- Carries a tool post's clamping force past a hand-turned cam, and keeps that cam from lifting.
- Datum: the floor of the cam's housing (z = 0), 12 mm thick with an M20 × 1.5 through hole. Nothing may stand out below it.
- Cam: foot at z = 0, bore 23.5. A recess of 26 mm runs from z = 61 to its top at z = 65. It must turn freely with 0.1 to 0.3 mm of end play while the nut is tight.
- Nut: flange 31 mm across, pressing down with 36 kN. It must not touch the cam.
- An M14 stud runs through the middle.
- Undoing the nut drags on this part, which must stay put.
- 3,000 a year; grease and some coolant.

This is a strut with a collar. The nut presses on its top and its shoulder stands on the housing floor, so the thread below only retains it.

The tube is 23 outside and 14.5 inside: 36 kN / 250 mm² = 144 MPa. The shoulder is the tight spot, a ring from 20 to 23 mm with 355 MPa on it, so I use toughened 42CrMo4, with a yield of some 650.

The top is at 65.4, 0.4 above the cam, so the flange clears it. A 25.4 mm head sits in the recess with its underside at 61.25. That gives 0.25 end play, of which the load squeezes out about 0.04. The head's underside and the shoulder set this play, so both are turned in one chucking.

The M20 tail is 11.5 long and ends above the base, with an 18 mm relief at the shoulder. A 4 mm slot across the top takes the tightening key, and thread lock helps to resist the nut's drag.

The part in FreeCAD (millimetres):

```python
"""Sleeve."""

import FreeCAD as App
import Part
from FreeCAD import Vector

EDGE = 0.5
BODY_H = 57
FLOOR = 12
HUB_H = 18.5
HUB_GAP = 1.5
HUB_Z = BODY_H - FLOOR + HUB_GAP
CAM_H = HUB_Z + HUB_H
RECESS_D = 26
RECESS_DEPTH = 4
END_PLAY, PROUD = 0.25, 0.4  # the nut bears on the sleeve and leaves the cam free
SLEEVE_H = CAM_H + PROUD
SLEEVE_HEAD_D, SLEEVE_HEAD_Z = 25.4, CAM_H - RECESS_DEPTH + END_PLAY
SLEEVE_D, SLEEVE_BORE = 23, 14.5
SLEEVE_M, SLEEVE_TAIL = 20, FLOOR - EDGE  # the thread only retains, the shoulder takes the nut's load
SLOT_W, SLOT_DEPTH = 4, 2  # for the key that tightens it, depth
THREAD_RELIEF = {8: (6.4, 2), 20: (18, 3)}  # diameter and width


def threaded_end(m, shoulder, end):
    """Half section of a threaded spigot, from the relief at its shoulder to its chamfered end."""
    (neck, width), way, r = THREAD_RELIEF[m], 1 if end > shoulder else -1, m / 2
    c = r - neck / 2
    return [(r - c, shoulder), (r - c, shoulder + way * width), (r, shoulder + way * width), (r, end - way * c), (r - c, end)]


section = [(SLEEVE_BORE / 2, -SLEEVE_TAIL), *reversed(threaded_end(SLEEVE_M, 0, -SLEEVE_TAIL)), (SLEEVE_D / 2, 0), (SLEEVE_D / 2, SLEEVE_HEAD_Z),
           (SLEEVE_HEAD_D / 2, SLEEVE_HEAD_Z), (SLEEVE_HEAD_D / 2, SLEEVE_H - EDGE), (SLEEVE_HEAD_D / 2 - EDGE, SLEEVE_H),
           (SLEEVE_BORE / 2, SLEEVE_H)]
profile = Part.Face(Part.makePolygon([Vector(x, 0, z) for x, z in section + section[:1]]))
sleeve = profile.revolve(Vector(0, 0, 0), Vector(0, 0, 1), 360)

slot = Part.makeBox(RECESS_D, SLOT_W, SLOT_DEPTH, Vector(-RECESS_D / 2, -SLOT_W / 2, SLEEVE_H - SLOT_DEPTH))
sleeve = sleeve.cut(slot)

result = sleeve
Part.show(result)
```
